- The last gear of the train that rolls a robot's forearm, in oil.
- Datum: a shoulder on the iron forearm tube. From it the tube's seat runs 72 mm, 110.08 mm across, with a bore of about 80 mm and a key of 20 × 12 × 50 mm.
- Pinion: module 3, 17 teeth, 20°, profile shift +0.3, teeth thinned by 0.06 mm. It spans from 2 mm before the shoulder to 52 mm past it.
- Centre distance 166.5 mm; reduction about 5.5.
- Torque: 1.2 kN m for long, 3.0 kN m at peak, both ways.
- Play at this mesh: under 3.5 minutes of arc.
- It must not shift on the tube, but must come off for a change of bearings.
- 1,000 a year.

The centre distance fixes the teeth: 2 × 166.5 / 3 − 17 = 94. A shift of −0.3 balances the pinion's +0.3. The face is 50 mm wide, so the pinion overlaps it by 2 mm at each end.

Thinned by 0.06 mm like the pinion's, the teeth leave 0.12 mm of play. On a radius of 141 mm that is 2.9 minutes of arc. It takes ground flanks to hold this, after hobbing and case-hardening 16MnCr5.

The bore is ground to 110 mm, 0.08 mm under the seat, and the wheel goes on hot against the shoulder. I estimate that the shrink fit alone holds about 4 kN m at a friction of 0.15, so the key is a reserve.

A hub of 168 mm lengthens the grip to 71 mm. It has three M12 threads on a 140 mm circle for a puller, and is left unhardened so that they stay tough.

The part in build123d (millimetres):

```python
"""Roll wheel. The tube's shoulder lies at z = 99, and the seat runs from there toward +Z."""

from math import acos, cos, degrees, pi, radians, sin, tan
from typing import NamedTuple
from build123d import *

def polar(r, angle, centre=(0, 0)):
    return centre[0] + r * cos(radians(angle)), centre[1] + r * sin(radians(angle))


def ring(d, count, centre=(0, 0), start=None):
    """A bolt circle; its first hole lies half a step past X unless a start angle is given."""
    return [polar(d / 2, (180 / count if start is None else start) + k * 360 / count, centre) for k in range(count)]


def four(u, v, centre=(0, 0), *corner):
    return [(centre[0] + a * u, centre[1] + b * v, *corner) for a, b in ((1, 1), (-1, 1), (-1, -1), (1, -1))]


class Seat(NamedTuple):
    """A round face, bore or counterbore that opens toward way, with its floor at level."""
    name: str
    way: str
    level: float
    at: list
    d: float
    depth: float
    lead: float = 0
    frame: Location = Location()


class Flat(NamedTuple):
    """A pad or rim, within size, faced down to level."""
    name: str
    way: str
    level: float
    at: list
    size: tuple
    depth: float = 8
    frame: Location = Location()


class Holes(NamedTuple):
    """Holes that enter at level: "drill", "ream", "tap", or "fixture" for the screws that hold a casting on the machine."""
    name: str
    way: str
    level: float
    at: list
    d: float
    depth: float
    kind: str = "drill"
    frame: Location = Location()
    pitch: float = 0  # of a thread, if it isn't the one in PITCH


class Gear(NamedTuple):
    module: float
    teeth: int
    start: float
    end: float
    shift: float = 0
    backlash: float = 0.12  # taken off each tooth

    @property
    def pitch(self):
        return self.module * self.teeth / 2

    @property
    def tip(self):
        return self.pitch + self.module * (1 + self.shift)


PITCH = {3: 0.5, 4: 0.7, 5: 0.8, 6: 1, 8: 1.25, 10: 1.5, 12: 1.75, 14: 1.5, 16: 2, 20: 1.5, 24: 3, 25: 1.5, 40: 1.5}  # the fine ones are for plugs and glands
GROUND_BACKLASH = 0.06
ROLL_WHEEL = Gear(3, 94, 99, 149, -0.3, GROUND_BACKLASH)
ROLL_WHEEL_BORE = 110
ROLL_HUB = (84, 170)  # radius and end
ROLL_PULLERS = ring(140, 3)
TUBE_KEY = (20, 12, 50)  # DIN 6885
ROLL_WHEEL_CUTS = [Holes("puller threads", "+Z", ROLL_HUB[1], ROLL_PULLERS, 12, 18, "tap")]
WAYS = {"+X": Vector(1, 0, 0), "-X": Vector(-1, 0, 0), "+Y": Vector(0, 1, 0), "-Y": Vector(0, -1, 0), "+Z": Vector(0, 0, 1), "-Z": Vector(0, 0, -1)}
DRILL_POINT = 0.3  # height of a 118 degree point, in diameters
CUT = Mode.SUBTRACT


def facing(way, level=0, at=(0, 0)):
    """The plane that looks toward way; at holds the other two coordinates, in the order x, y, z."""
    origin = list(at)
    origin.insert("XYZ".index(way[1]), level)
    return Plane(tuple(origin), (0, 1, 0) if way[1] == "X" else (1, 0, 0), WAYS[way])


def corners_of(points):
    """For each corner its one point, the two ends of its chamfer, or the three points of its arc."""
    out = []
    for before, corner, after in zip([points[-1], *points], points, [*points[1:], points[0]]):
        p, size = Vector(corner[:2]), corner[2] if len(corner) > 2 else 0
        a, b = (Vector(before[:2]) - p).normalized(), (Vector(after[:2]) - p).normalized()
        if size > 0:
            half = acos(a.dot(b)) / 2
            out.append([p + a * (size / tan(half)), p + (a + b).normalized() * (size / sin(half) - size), p + b * (size / tan(half))])
        else:
            out.append([p - a * size, p - b * size] if size else [p])
    return out


def face_through(corners):
    edges = []
    for corner, after in zip(corners, [*corners[1:], corners[0]]):
        if len(corner) > 1:
            edges.append(Edge.make_three_point_arc(*corner) if len(corner) == 3 else Edge.make_line(*corner))
        edges.append(Edge.make_line(corner[-1], after[0]))
    face = Face(Wire(edges))
    return face if face.normal_at().Z > 0 else face_through([corner[::-1] for corner in corners[::-1]])


def outline(points):
    return face_through(corners_of(points))


def panel(length, width, corner=0, at=(0, 0)):
    return outline(four(length / 2, width / 2, at, corner))


def turned(profile, way="+Z", at=(0, 0), mode=Mode.ADD):
    plane = facing(way, 0, at)
    return revolve(plane.location * Plane.XZ.location * outline(profile), Axis(plane.origin, plane.z_dir), mode=mode)


def laid(face, axis, level):
    """A sketch laid square to an axis, its coordinates in the order x, y, z."""
    return facing({"X": "+X", "Y": "-Y", "Z": "+Z"}[axis], level).location * face


def slab(faces, axis, start, end, edge=0, taper=0, mode=Mode.ADD):
    """Sketches extruded along an axis from start to end; edge rounds the far end."""
    way = WAYS[("+" if end > start else "-") + axis]
    solids = []
    for face in faces if isinstance(faces, list) else [faces]:
        face = laid(face, axis, start)
        with BuildPart(mode=Mode.PRIVATE) as block:
            extrude(face if face.normal_at().dot(way) > 0 else -face, abs(end - start), taper=taper)
            if edge:
                fillet(block.faces().sort_by(Axis((0, 0, 0), way))[-1].edges(), edge)
        solids.append(block.part)
    return add(solids, mode=mode)


def tap_pitch(cut):
    return cut.pitch or PITCH.get(cut.d)


def tap_drill(cut):
    return round(cut.d - tap_pitch(cut) + 0.01, 1)


def hole_depth(cut):
    """How deep the drill's full diameter goes: past a thread or a reamed length."""
    return cut.depth + (3 * tap_pitch(cut) if cut.kind == "tap" else 0.5 if cut.kind == "ream" else 0)


def pilot_drill(cut):
    return tap_drill(cut) if cut.kind == "tap" else round(cut.d - 0.25, 1) if cut.kind == "ream" else cut.d


def cutter(cut):
    """What one seat, flat or hole takes away, on its own plane."""
    if isinstance(cut, Flat):
        return Solid.extrude(panel(*cut.size), (0, 0, cut.depth))
    r = cut.d / 2
    if isinstance(cut, Seat):
        mouth = [(r, cut.depth - cut.lead), (r + cut.lead, cut.depth)] if cut.lead else [(r, cut.depth)]
        profile = [(0, 0), (r, 0), *mouth, (0, cut.depth)]
    else:
        core, deep = pilot_drill(cut) / 2, hole_depth(cut)
        step = [(r, -cut.depth), (core, -cut.depth)] if core < r else []
        profile = [(0, 1), (r, 1), *step, (core, -deep), (0, -deep - 2 * core * DRILL_POINT)]
    return Solid.revolve(Plane.XZ.location * outline(profile), 360, Axis.Z)


def machine(cuts):
    for kinds in ((Flat, Seat), (Holes,)):
        tools = [cut.frame * facing(cut.way, cut.level, at).location * cutter(cut) for cut in cuts if isinstance(cut, kinds) for at in cut.at]
        if tools:
            add(tools, mode=CUT)


def toothed(gear):
    """A 20 degree involute spur gear; one tooth stands on X."""
    pressure = radians(20)
    base, root = gear.pitch * cos(pressure), gear.tip - 2.25 * gear.module
    involute = lambda r: tan(acos(min(base / r, 1))) - acos(min(base / r, 1))
    thick = (gear.module * (pi / 2 + 2 * gear.shift * tan(pressure)) - gear.backlash) / (2 * gear.pitch) + involute(gear.pitch)
    start = max(base, root)
    flank = [(r, degrees(thick - involute(r))) for r in (start + (gear.tip - start) * f for f in (0, 0.45, 1))]
    half = [[(root, flank[0][1])], flank] if root < base else [flank]
    tooth = [*([(r, -a) for r, a in corner] for corner in half), *(corner[::-1] for corner in half[::-1])]
    face = face_through([[Vector(polar(r, a + k * 360 / gear.teeth)) for r, a in corner] for k in range(gear.teeth) for corner in tooth])
    extrude(Pos(0, 0, gear.start) * face, gear.end - gear.start, clean=False)


def keyway_top(bore, key):
    """From the axis to the floor of a hub's DIN 6885 keyway."""
    return bore / 2 + 0.4 * key[1] + 0.4


def keyway(bore, key, start, end):
    top = keyway_top(bore, key)
    slab(panel(top, key[0], 0, (top / 2, 0)), "Z", start, end, mode=CUT)


def wheel_bore(gear, bore, hub=None):
    r, end = bore / 2, hub[1] if hub else gear.end
    return [(r + 0.5, gear.start), (r, gear.start + 0.5), (r, end - 0.5), (r + 0.5, end)]


gear = ROLL_WHEEL
bore = ROLL_WHEEL_BORE
key = TUBE_KEY
hub = ROLL_HUB
cuts = ROLL_WHEEL_CUTS

hole = wheel_bore(gear, bore, hub)
end = hole[-1][1]
with BuildPart() as wheel:
    toothed(gear)
    if hub:
        turned([(0, gear.end), (hub[0], gear.end), (*hub, -1), (0, end)])
    turned([(0, gear.start), *hole, (0, end)], mode=CUT)
    keyway(bore, key, gear.start, end)
    machine(cuts)

result = wheel.part
```
